The voice coil that lifts the head of a wafer stage needs a cover on top, which also carries the upper stop of the lift. It lies on a steel ring, 63 mm outside and 45 mm inside, under which the coil's can has three M3 threads on a 57 mm circle; a 14 mm rod passes up through the centre and moves 5 mm either way. A rubber stop, 34 mm outside, 18 mm inside and 5 mm thick, is glued beneath it and takes up to 13 N from a magnet that comes within 5 mm of the cover, whose pull on that magnet must be nil. Room is free to 39 mm from the axis and 35 mm above the ring, in clean air, and 150 covers are needed a year.

A steel cover would pull on the magnet as it nears the top, so this one is aluminium. It is round throughout and is turned from bar.

A 3 mm flange, 63 mm across like the ring below, takes the three screws in 3.4 mm holes drilled in a jig. Its flat underside carries the rubber stop. The 16 mm bore leaves 1 mm all round the rod, yet is smaller than the stop's 18 mm hole, so the rubber is backed over its whole face.

Above the flange stands a boss 11 mm high with a 1 mm chamfer. At 50 mm across it leaves 0.75 mm beside the 5.5 mm screw heads. Electroless nickel with at least 11% phosphorus finishes the part, as plain nickel is magnetic and would pull on the magnet.

The part in OpenSCAD (millimetres):

```openscad
// Can cap.

$fn = 96;

CLEAR_3 = 3.4;
CAP_D = 50;
CAP_H = 14;
CAP_T = 3;
CAN_D = 63;
CAN_BORE = 51;
CAN_HOLES = bolt_circle((CAN_D + CAN_BORE) / 2, 3, 90);
PUSH_D = 14;
CHAMFER = 1;
eps = 0.01;

function polar(r, angle) = [r * cos(angle), r * sin(angle)];

function bolt_circle(d, n, start = 0) =
    [for (i = [0 : n - 1]) polar(d / 2, start + 360 * i / n)];

module disc(d, z0, z1) {
    translate([0, 0, z0])
        cylinder(d = d, h = z1 - z0);
}

module bore(d, z0, z1) {
    disc(d, z0 - eps, z1 + eps);
}

module drilled(places, d, z, depth) {
    for (p = places)
        translate([p.x, p.y, z - depth - eps])
            cylinder(d = d, h = depth + 2 * eps);
}

// Flange and raised cap, with a chamfered top rim
module body() {
    rotate_extrude()
        polygon([
            [0, 0],
            [CAN_D / 2, 0],
            [CAN_D / 2, CAP_T],
            [CAP_D / 2, CAP_T],
            [CAP_D / 2, CAP_H - CHAMFER],
            [CAP_D / 2 - CHAMFER, CAP_H],
            [0, CAP_H]
        ]);
}

difference() {
    body();
    bore(PUSH_D + 2, 0, CAP_H);
    // Screw holes through the flange, 1.8 mm clear of the cap's wall
    drilled(CAN_HOLES, CLEAR_3, CAP_T, CAP_T);
}
```
